Under an indoor robot, four small lamps throw blue light on the floor; each needs a cover that lets the light through and keeps dirt and mop water off the electronics. The lamp's board measures 18 × 42 mm and lies flat against the robot's underside, its lower face 32 mm above the floor. It has 3.2 mm holes on its long centre line, 16.5 mm either side of the middle, with M3 threads in the plate above. Two LEDs and a socket occupy the middle 24 mm, and a 2 mm lead leaves at the middle of one long side, 1.8 mm off the board. Nothing here may hang lower than 22 mm above the floor. 400 a year.

Blue-tinted PETG passes the light and takes knocks, and at this size it prints quickly with the outer face on the bed, so that the visible side comes out smooth.

The cover repeats the board's 18 × 42 mm outline and is 6 mm deep. Its face ends 26 mm above the floor, and low screw heads still stay above the 22 mm limit. A pocket of 15.6 × 26 mm, 4.8 mm deep, clears the LEDs and socket and leaves 1.2 mm of face and side wall.

The ends stay solid for 8 mm each. The 3.4 mm screw holes pass through them, so the screws clamp lens and board together against the plate without bending the thin face. A notch 7 mm wide and 4 mm high lets the lead out. Round the 2 mm lead it would leave about 25 mm² open to mop water, which would also creep in between a dry lens and the board, so both are sealed at fitting. The lead is plugged in first. A thin bead of silicone goes on the lens round the pocket, the screws press it flat, and the notch is then filled with the same round the lead. The silicone is a neutral-cure one, which gives off no acid to attack the board's copper. A lens that is taken off later must be cut free and sealed afresh. A 0.8 mm chamfer round the face leaves no sharp edge to catch a carpet, and needs no support in printing.

The part in CadQuery (millimetres):

```python
"""Lamp lens, drawn upside down: z = 0 lies on the board's lower face, and the face toward the floor is at z = 6."""

import cadquery as cq

CLEAR = {3: 3.4, 4: 4.5, 5: 5.5, 6: 6.6, 8: 9}
LAMP = (18, 42)
LAMP_HOLES = [(0, 16.5), (0, -16.5)]
LENS_H = 6

body = (
    cq.Workplane("XY")
    .rect(*LAMP)
    .extrude(LENS_H)
    .edges("|Z")
    .fillet(3)
    .faces(">Z")
    .edges()
    .chamfer(0.8)
    .faces(">Z")
    .workplane()
    .pushPoints(LAMP_HOLES)
    .hole(CLEAR[3])
)

pocket = cq.Workplane("XY").box(LAMP[0] - 2.4, LAMP[1] - 16, LENS_H - 1.2, centered=(True, True, False))
# for the lead; filled with silicone round it at fitting
notch = cq.Workplane("XY").box(LAMP[0], 7, 4, centered=(False, True, False))

result = body.cut(pocket).cut(notch)
```
